Behind a step motor that spins with its rotor at 3,000 rpm, we need the part that closes the motor's cup, carries the slip rings and ends in the tail journal; ten a year. Measured backwards from the cup's seat, the cup has a register 56 mm across and 3.8 mm deep, with four M3 screws at 24.4 mm to each side and 6 mm up and down; the insulated ring stack, bore 10 mm, runs from 6.8 to 27.4 mm, and a bearing 688 (8 × 16 × 5 mm) from 28.3 to 33.3 mm. Six motor leads, 0.6 mm thick, arrive at the seat 23 mm above the axis and must enter the ring stack 8 mm off the axis, 60 degrees apart, each passing the hub in a glued silicone sleeve of 1 mm bore, 2 mm outside and 4 mm length, and the journal must be able to be set true to the rotor at assembly.

Everything here depends on the journal and the ring seat running true to each other, so I turn both in one chucking, from stainless 303. The ring seat is 9.97 mm for the 10 mm bores, and the journal 8.007 mm for a light press in the bearing.

The flange is 55.9 mm across, 0.1 mm under the register. The hub can be shifted within that play until the journal runs true, and then the four screws clamp it. At 4.3 mm thick it stands 0.5 mm out of the cup, so the screw heads press on the hub and not on the rim.

The leads cross under the flange in a milled pocket, 20 × 51 mm and 2.3 mm deep. It lies evenly about the axis for balance, and leaves a 2 mm web. Six 2 mm holes on a 16 mm circle take the leads through in their sleeves, which keep the steel edges off the insulation. The shoulder in front of the ring stack is 13 mm across, which stops 0.5 mm short of those holes.

CAD program (CadQuery, mm):

```python
"""Slip hub."""

import cadquery as cq

EDGE = 0.3  # broken edge of turned pieces
SLIP = 0.03
CLEAR = {2: 2.4, 2.5: 2.9, 3: 3.4, 4: 4.5, 5: 5.5, 6: 6.6}
TAIL_BEARING_X = 414.5
HUB_X = 386.2
HUB_T = 4.3
CUP_REGISTER = 56
HUB_PLAY = 0.1
CUP_BOLTS = [(x, y) for x in (-24.4, 24.4) for y in (-6, 6)]
LEAD_CHANNEL = (12, 51)
LEAD_ROOM = (20, 2.3)
RING_COUNT = 6
CARRIER_X = 393
LEAD_R = 8
LEAD_HOLE_D = 2
BEARING_FIT = 0.007  # k5 journal

hub = (
    cq.Workplane("XY")
    .circle((CUP_REGISTER - HUB_PLAY) / 2)
    .extrude(HUB_T)
    .faces("|Z")
    .edges()
    .chamfer(EDGE)
)
for d, length in [
    (13, CARRIER_X - HUB_X - HUB_T),
    (10 - SLIP, TAIL_BEARING_X - CARRIER_X),
    (8 + BEARING_FIT, 5),
]:
    hub = (
        hub.faces(">Z")
        .workplane()
        .circle(d / 2)
        .extrude(length)
        .faces(">Z")
        .edges()
        .chamfer(EDGE)
    )

lead_room = (
    cq.Workplane("XY")
    .rect(LEAD_ROOM[0], LEAD_CHANNEL[1])
    .extrude(LEAD_ROOM[1])
    .edges("|Z")
    .fillet(4.5)
)
screw_holes = cq.Workplane("XY").pushPoints(CUP_BOLTS).circle(CLEAR[3] / 2).extrude(HUB_T)
lead_holes = (
    cq.Workplane("XY")
    .polarArray(LEAD_R, 0, 360, RING_COUNT)
    .circle(LEAD_HOLE_D / 2)
    .extrude(HUB_T)
)

result = hub.cut(lead_room).cut(screw_holes).cut(lead_holes)
```
